A dark strip is to fill the groove round a toy robot's head, one piece per side, 400,000 a year in all. Datum: the neck's axis and the groove's middle height, x to the rear.

The groove is 3.7 mm high at x = 0, where its middle height is taken. Its upper edge is level, but the lower one falls away by 0.7° to front and rear, so that the groove is 3.94 mm high at the visor and 3.84 mm at x = 11.7. At the middle height the head's skin is a half ellipse behind, 33 long and 29.4 half wide. In front it is 27 long with the same width, on a superellipse of exponent 2.3. The strip runs from the visor's edge at y = 20.7 back to x = 11.7, where the head closes the groove itself. Above it, the upper shell has two pegs per side, 1.85 mm across, at x = -6 and x = 7, y = 24.4. They point down 2.2 mm from shoulders that lie 0.8 mm above the middle height. Nothing pulls on the strip, but no mark may show on its face. If one mould can serve both sides, so much the better.

Both sides can share a mould if the piece is the same above and below its middle, because the left one is then the right one turned over. So the band is 3.54 mm high, leaving 0.08 mm at each edge of the groove at x = 0, and up to 0.32 mm below the band at the visor. Its two lugs are 1.6 mm thick round their holes, centred on the middle height, and meet the pegs' shoulders either way up.

The lugs are 4.2 mm across with 2 mm holes, and cement on the pegs holds the band, as it carries no load. The outer face follows the head's curve 0.9 mm under the skin, and the wall is 1.4 mm.

I mould it in black ABS. Parted at half height, it would carry a line along the middle of its face, so the mould parts at the face's lower edge and forms the whole face in one half. Without draft the face would scrape along the steel on its way out, so the faces along the draw lean 0.5°. On the outer face that is 0.03 mm over the 3.54 mm, too little to see when the piece is turned over. Inside, where a line does no harm, the halves of the mould meet at half height, and the lugs and the wall's inner face draw back from there both ways. The band's two ends lean 3.5°, because the halves shut against each other there. That widens the 0.1 mm gap at each end to 0.32 mm at one edge. A gate on the face would show, and one on the thin edge would foul the groove. So the rear lug has a tab 1.6 mm wide that points into the head and stands free there. The gate goes on its tip, where a rough stub does no harm.

Lugs that joined the 1.4 mm wall at their full 1.6 mm would mark the face, as that is twice the 0.8 mm (0.6 of the wall) that keeps sink marks away. So each lug is 0.8 mm thick, centred on the middle height, where it joins the wall. It has its 1.6 mm only in a ring 3 mm across round the hole, which stays 0.4 mm clear of the wall, and in the tab.

The part in CadQuery (millimetres):

```python
"""Side band. The right one, about its own middle height; turned over it is the left one."""

import math
import cadquery as cq

HEAD_HALF = 29.4
HEAD_PROFILE = ((33, 0), (31.2, 4.6), (28.2, 8.7), (24, 12.2), (18, 15.3), (9.5, 17.5), (0, 18.1), (-8, 17.4), (-14.6, 15.9), (-20.1, 13.5),
                (-23.4, 10.2), (-25.8, 5.6), (-27, 0), (-25.8, -6), (-23.1, -10.8), (-19.8, -14.4), (-15.3, -16.9), (-8.5, -18.7), (0, -19.4),
                (10, -18.6), (18.2, -16.6), (24.8, -13.1), (29.4, -8.8), (31.9, -4.4))
FULL_FRONT = 2.3
FULL_BACK = 2
GROOVE = (-1.9, 1.8)
BAND_INSET = 0.9
BAND_T = 1.4
BAND_END = 11.6
BAND_PEGS, BAND_PEG_D, BAND_LUG_D, BAND_LUG_T = ((-6, 24.4), (7, 24.4)), 2, 4.2, 1.6
WINDOW_SIDE = (20.7, 0)
BAND_TIP_Y, BAND_TAB_W = WINDOW_SIDE[0] + 0.1, 1.6  # the tab on the rear lug takes the gate
BAND_RING_D, BAND_JOINT_T = 3, 0.8  # a lug is thick only round its hole; where it joins the wall it is thin, against sink marks
BAND_DRAFT, SHUT_OFF = 0.5, 3.5  # SHUT_OFF: the lean of the ends, at which the steels of the mould meet


def slope(angle):
    return math.tan(math.radians(angle))


def polar(r, angle):
    return r * math.cos(math.radians(angle)), r * math.sin(math.radians(angle))


def rod(start, end, d, angle):
    """A round post or hole, d across at its start and narrowing by angle."""
    line = cq.Vector(end) - cq.Vector(start)
    return cq.Solid.makeCone(d / 2, d / 2 - line.Length * slope(angle), line.Length, cq.Vector(start), line)


def narrowing(y, fullness):
    return (1 - abs(y) ** fullness) ** (1 / fullness)


def head_plan(inset, z):
    """The outline of the head at its groove, inset, in the plane at z."""
    front, back, points = min(HEAD_PROFILE)[0] + inset, max(HEAD_PROFILE)[0] - inset, []
    for angle in range(180, 540, 12):
        x, y = polar(1, angle)
        points.append(cq.Vector(front * narrowing(y, FULL_FRONT) if x < 0 else back * narrowing(y, FULL_BACK), y * (HEAD_HALF - inset), z))
    return cq.Wire.assembleEdges([cq.Edge.makeSpline(points, periodic=True)])


half = (GROOVE[1] - GROOVE[0]) / 2 - 0.08
lean, inner = half * slope(BAND_DRAFT), BAND_INSET + BAND_T

x, y = BAND_PEGS[-1]
lugs = (
    cq.Workplane("XY")
    .moveTo(x, (BAND_TIP_Y + y) / 2)
    .rect(BAND_TAB_W, y - BAND_TIP_Y)
    .extrude(BAND_LUG_T / 2, taper=BAND_DRAFT)
)
for x, y in BAND_PEGS:
    joint = (
        cq.Workplane("XY", origin=(x, y, 0))
        .transformed(rotate=(0, 0, math.degrees(math.atan2(y, 0.7 * x))))
        .moveTo(2.9 / 2, 0)
        .rect(2.9, BAND_LUG_D - 0.6)
        .extrude(BAND_JOINT_T / 2, taper=BAND_DRAFT)
        .union(rod((x, y, 0), (x, y, BAND_JOINT_T / 2), BAND_LUG_D, BAND_DRAFT))
    )
    lugs = lugs.union(joint).union(rod((x, y, 0), (x, y, BAND_LUG_T / 2), BAND_RING_D, BAND_DRAFT))
lugs = lugs.mirror("XY", union=True)

# The mould parts at the lower edge of the outer face, and at half height inside
outside = cq.Solid.makeLoft([head_plan(BAND_INSET, -half), head_plan(BAND_INSET + 2 * lean, half)], True)
inside = cq.Solid.makeLoft([head_plan(inner - lean, -2 * half), head_plan(inner + lean, 0), head_plan(inner - lean, 2 * half)], True)
ends = (
    cq.Workplane("XY", origin=(0, 0, -half))
    .moveTo((BAND_END - 25) / 2, (BAND_TIP_Y + 35) / 2)
    .rect(BAND_END + 25, 35 - BAND_TIP_Y)
    .extrude(5, taper=SHUT_OFF)
)
band = cq.Workplane(obj=outside).cut(inside).intersect(ends).union(lugs)
for x, y in BAND_PEGS:
    band = band.cut(rod((x, y, -1), (x, y, 1), BAND_PEG_D, -BAND_DRAFT))

result = band
```
